A cart's sprung drive unit is kept level by crossed links, a pair on each side. This is the link nearer the drive; two per cart, 400 a year.

It joins two cross rods whose axes are 190 mm apart. Each rod ends in an 8 mm square behind an M8 thread, with a 12 mm round shoulder on the inner side. A washer and lock nut pull the link against the shoulder. The link must not turn on the rod, because link and rods together resist leaning.

At mid-length the crossing link turns on a flanged 12 mm bush. An M6 screw fastens that bush to your link, and there is no access behind for a nut.

The space between the drive's tray and the crossing link is 9 mm. At the drive's peak pull each rod end puts 15 N m about its own axis into the link, and 29 N m that bends it out of its plane. It works close to the floor, in dust.

The out-of-plane moment decides the thickness. In 8 mm plate, 22 mm wide, the weakest section is through the square hole: 14 × 8² ÷ 6 = 149 mm³. There 29 N m gives 195 MPa, against 355 MPa for S355. A 4 mm plate would see about 780 MPa. Eight millimetres also leaves 0.5 mm to each neighbour.

The 15 N m about the rod bends the link on edge and adds only about 24 MPa.

The blank is lasered, 212 mm long with 3 mm corner chamfers. The holes for the rods are cut round and then broached to 8.05 mm square, in line with the link. That leaves 0.05 mm of play on the rod, and the nut's clamping takes it up.

The middle hole is tapped M6, since no nut can be fitted behind it. Zinc plating protects the link near the floor.

CAD program (build123d, mm):

```python
"""Inner link."""

from build123d import *

BOTH = (1, -1)
STANDING = (Align.CENTER, Align.CENTER, Align.MIN)
HANGING = (Align.CENTER, Align.CENTER, Align.MAX)
LINK_LENGTH = 190
LINK_W = 22
INNER_LINK_T = 8
LINK_CORNER = 3
ROD_SQUARE = 8
SQUARE_PLAY = 0.05


def drill(d, depth, *places):
    """Holes from each place down its z axis."""
    with Locations(*places):
        Cylinder(d / 2, depth, align=HANGING, mode=Mode.SUBTRACT)


LINK_EYE, LINK_EYES_XY = ROD_SQUARE + SQUARE_PLAY, [(s * LINK_LENGTH / 2, 0) for s in BOTH]


def link_blank(pivot, t):
    """With the pilot holes of its squares."""
    with BuildPart() as blank:
        Box(LINK_LENGTH + LINK_W, LINK_W, t, align=STANDING)
        chamfer(blank.edges().filter_by(Axis.Z), LINK_CORNER)
        drill(ROD_SQUARE, t, *[(x, y, t) for x, y in LINK_EYES_XY])
        drill(pivot, t, (0, 0, t))
    return blank.part


def scissor_link(pivot, t):
    with BuildPart() as link:
        add(link_blank(pivot, t))
        with Locations(*LINK_EYES_XY):
            Box(LINK_EYE, LINK_EYE, t, align=STANDING, mode=Mode.SUBTRACT)
    return link.part


INNER_LINK = (6, INNER_LINK_T)

result = scissor_link(*INNER_LINK)
```
